This part closes the top of a disposable ink cartridge in a print head, lets in compressed air and lets a drive shaft through.

- Datum: the head body's upper face, on the cartridge's axis; heights are up from it.
- Head body: 22 mm bore, 23 deep.
- Cartridge below: bore 18.5, rim at -23.2. It is pushed on from below and turned a quarter turn at each change.
- Drive shaft: 5 mm, turning, its lower end at +3. There it takes the hexagon of the cartridge's rotor, whose 4 mm shaft comes up through the plug.
- Shaft seal: 5 x 10 x 4, its top at +19.
- Motor stand above: a recess 25.4 across and 3 deep sits on the datum face, with a 22.4 bore above it. A slot to the rear, 11 wide and up to +15, lets the air fitting out. A ring in the bore, its underside at +19.2 and its hole 7 mm, keeps the shaft seal in against the air.
- Air fitting: M5, at +8, pointing to the rear; its own bore is 2 mm.
- Air up to 6 bar: 161 N upward on the 18.5 mm bore.
- Air side only, no ink. 50 a year.

Two seals must run true to one shaft, and nearly every surface is round, so the plug is turned from 6061-T6 bar in two chuckings. Only the air port is milled.

- The nose is 18.2 mm and enters the cartridge by 7.8 mm. A groove 16 mm across takes a 16 x 1.5 O-ring; in the 18.5 bore 1.25 mm is left for it, a squeeze of 17%.
- A body of 21.6 mm centres it in the head.
- A collar, 25 mm across and 3 thick, is trapped between head and motor stand and takes the air's upward push.
- The bore is 6.5 mm. Round the 5 mm shaft it leaves 13.5 mm², four times the fitting's opening, so the air needs no second channel.
- The shaft seal drops into a 10 mm seat, 4 deep, in the top.
- A small flat at the port gives the fitting a square face to seal on.

The part in build123d (millimetres):

```python
"""Barrel plug. Closes the barrel with an O-ring, lets the air in, and holds the drive shaft's lip seal.

Z runs up from the dispensing tip: the brief's datum, the head body's upper face, is z = 115. The rear is +X.
"""

from build123d import *

X = Vector(1, 0, 0)
CUT = Mode.SUBTRACT
HEAD_Z = (92, 115)
PLUG_Z, PLUG_COLLAR, PLUG_PORT_Z, PLUG_RING_Z = (84, 134), (25, 3), 123, 88


def rounded(points):
    """A face from corner points; a third number rounds that corner."""
    with BuildSketch() as sketch:
        Polygon(*[p[:2] for p in points], align=None)
        for u, v, r in (p for p in points if len(p) > 2 and p[2]):
            fillet(sketch.vertices().sort_by_distance((u, v, 0))[0], r)
    return sketch.sketch


def section(plane, outline, *voids):
    with BuildSketch(plane) as sketch:
        add(rounded(outline))
        for void in voids:
            add(rounded(void), mode=CUT)
    return sketch.sketch


def turned(outline, mode=Mode.ADD):
    """Revolves an outline in (radius, z) about Z."""
    revolve(section(Plane.XZ, outline), Axis.Z, mode=mode)


def boss(points, way, d, length, mode=Mode.ADD):
    with Locations(*[Plane(p, z_dir=way) for p in points]):
        Cylinder(d / 2, length, align=(Align.CENTER, Align.CENTER, Align.MIN), mode=mode)


def drill(points, way, d, depth):
    boss(points, way, d, depth, CUT)


PLUG_OUTLINE = [(3.25, PLUG_Z[0]), (8.5, PLUG_Z[0]), (9.1, PLUG_Z[0] + 1), (9.1, PLUG_RING_Z - 1), (8, PLUG_RING_Z - 1), (8, PLUG_RING_Z + 1), (9.1, PLUG_RING_Z + 1),
                (9.1, HEAD_Z[0]), (10.3, HEAD_Z[0]), (10.8, HEAD_Z[0] + 0.5), (10.8, HEAD_Z[1]), (PLUG_COLLAR[0] / 2, HEAD_Z[1]), (PLUG_COLLAR[0] / 2, HEAD_Z[1] + PLUG_COLLAR[1]),
                (9, HEAD_Z[1] + PLUG_COLLAR[1]), (9, PLUG_Z[1] - 0.5), (8.5, PLUG_Z[1]), (5.3, PLUG_Z[1]), (5, PLUG_Z[1] - 0.3), (5, PLUG_Z[1] - 4), (3.25, PLUG_Z[1] - 4)]
PLUG_FLAT = 8

with BuildPart() as part:
    turned(PLUG_OUTLINE)
    drill([(PLUG_FLAT, 0, PLUG_PORT_Z)], X, 9, 2)
    drill([(PLUG_FLAT, 0, PLUG_PORT_Z)], -X, 5, PLUG_FLAT)

result = part.part
```
